- Turns the input sleeve of a hollow reducer in a robot's elbow, by a toothed belt.
- Datum: the sleeve's end face. The sleeve is 52 across outside and 36 inside, with four M3 threads, 8 deep, on a 44 circle.
- A cable tube, 34 across, passes through the middle and turns at another speed.
- Belt: HTD 5M, 9 wide, from a 24-tooth motor pulley flanged on the side away from the reducer. The ratio is 1.5.
- The reducer's case begins 10.5 from the datum, on the sleeve's side.
- Torque 1.9 N m rated, 5.6 N m peak; up to 3060 rpm.
- 400 a year.

The ratio gives 36 teeth. Peak belt pull is only 5.6/0.0286 = 196 N, so aluminium 6061 bears it and keeps the fast-turning mass low. It is turned from bar, and the tooth gaps and screw holes are cut in one set-up.

The bore continues the sleeve's 36 mm and clears the cable tube by 1 mm. A recess 52 across and 1.5 deep fits over the sleeve's end and centres the pulley. It has to lie under the belt flange: the tooth gaps reach in to 25.9 mm radius, and the recess is 26, so under the teeth it would break out.

Four M3 screws on the 44 circle leave just over 2 mm of metal to the bore and to the tooth gaps. There is one belt flange, on the reducer's side; the motor pulley's flange guides the other edge.

The part in FreeCAD (millimetres):

```python
"""J4 pulley. z = 0 is the belt flange's outer face, and z runs away from the reducer; the sleeve's end face, the datum, lies at z = 1.5."""

import math
import FreeCAD as App
import Part
from FreeCAD import Vector

CLEAR = {2: 2.4, 3: 3.4, 4: 4.5, 5: 5.5, 6: 6.6, 8: 9, 10: 11, 12: 13.5, 14: 15.5}
UP = Vector(0, 0, 1)


def polar(r, angle, z=0):
    return Vector(r * math.cos(math.radians(angle)), r * math.sin(math.radians(angle)), z)


def circle(across, count, start=0):
    return [polar(across / 2, start + 360 * k / count) for k in range(count)]


# the reducer's shaft and its hollow
SHAFT = 52
HOLLOW = 36
BELT_PITCH = 5
LARGE_TEETH = 36


def chamfered(outside, inside, c=0.5):
    """Breaks the four end corners of a turned profile."""
    def ends(side, way):
        (r0, z0), (r1, z1) = side[0], side[-1]
        step = math.copysign(c, z1 - z0)
        return [(r0 + way * c, z0), (r0, z0 + step), *side[1:-1], (r1, z1 - step), (r1 + way * c, z1)]
    return ends(outside, -1) + ends(inside, 1)


def blank(profile):
    """Revolves a profile of corners (radius, height) about the z axis."""
    points = [Vector(r, 0, z) for r, z in profile]
    section = Part.Face(Part.makePolygon(points + points[:1]))
    return section.revolve(Vector(0, 0, 0), UP, 360)


GROOVE_D = 3.2
GROOVE_DEEP = 2.2
TIP_ROUND = 0.5  # of the teeth, as ISO 13050 H5M has it: it clears the root of the belt's tooth
PULLEY_BOSS, PULLEY_FLANGE, PULLEY_LONG = 1.5, 3, 13.5


def pulley_r(teeth):
    return round(teeth * BELT_PITCH / math.tau - 0.57, 2)


def toothed(teeth):
    """The outline of the teeth, with their tips rounded, at the flange's inner face."""
    r = pulley_r(teeth)
    z = PULLEY_FLANGE
    step = 360 / teeth
    groove_r = GROOVE_D / 2
    groove_at = r - GROOVE_DEEP + groove_r
    round_at = r - TIP_ROUND
    reach = groove_r + TIP_ROUND
    # angle from the middle of a groove to the centre of a tip's round
    turn = math.degrees(math.acos((round_at**2 + groove_at**2 - reach**2) / (2 * round_at * groove_at)))

    def tip(angle, side):
        """Start, middle and end of a tip's round, from the land to the groove."""
        centre = polar(round_at, angle + side * turn, z)
        groove = polar(groove_at, angle, z)
        land_end = polar(r, angle + side * turn, z)
        groove_end = groove + (centre - groove) * (groove_r / reach)
        middle = centre + (land_end + groove_end - centre * 2).normalize() * TIP_ROUND
        return land_end, middle, groove_end

    edges = []
    for k in range(teeth):
        angle = k * step
        a, b, c = tip(angle, -1)
        f, e, d = tip(angle, 1)
        edges += [
            Part.Arc(a, b, c).toShape(),
            Part.Arc(c, polar(r - GROOVE_DEEP, angle, z), d).toShape(),
            Part.Arc(d, e, f).toShape(),
            Part.Arc(f, polar(r, angle + step / 2, z), polar(r, angle + step - turn, z)).toShape(),
        ]
    return Part.Wire(edges)


def cut_grooves(body, teeth):
    core = Part.Face(toothed(teeth)).extrude(UP * PULLEY_LONG)
    grooves = Part.makeCylinder(pulley_r(teeth) + 1, PULLEY_LONG, Vector(0, 0, PULLEY_FLANGE)).cut(core)
    return body.cut(grooves)


J4_PULLEY = chamfered([(pulley_r(LARGE_TEETH) + 2.5, 0), (pulley_r(LARGE_TEETH) + 2.5, PULLEY_FLANGE), (pulley_r(LARGE_TEETH), PULLEY_FLANGE), (pulley_r(LARGE_TEETH), PULLEY_LONG)],
                      [(HOLLOW / 2, PULLEY_LONG), (HOLLOW / 2, PULLEY_BOSS), (SHAFT / 2, PULLEY_BOSS), (SHAFT / 2, 0)], 0.3)
# sleeve screws
J4_PULLEY_HOLES = [Part.makeCylinder(CLEAR[3] / 2, PULLEY_LONG + 1, p) for p in circle(44, 4, 45)]

part = blank(J4_PULLEY)
part = cut_grooves(part, LARGE_TEETH)
part = part.cut(J4_PULLEY_HOLES)

result = part
Part.show(result)
```
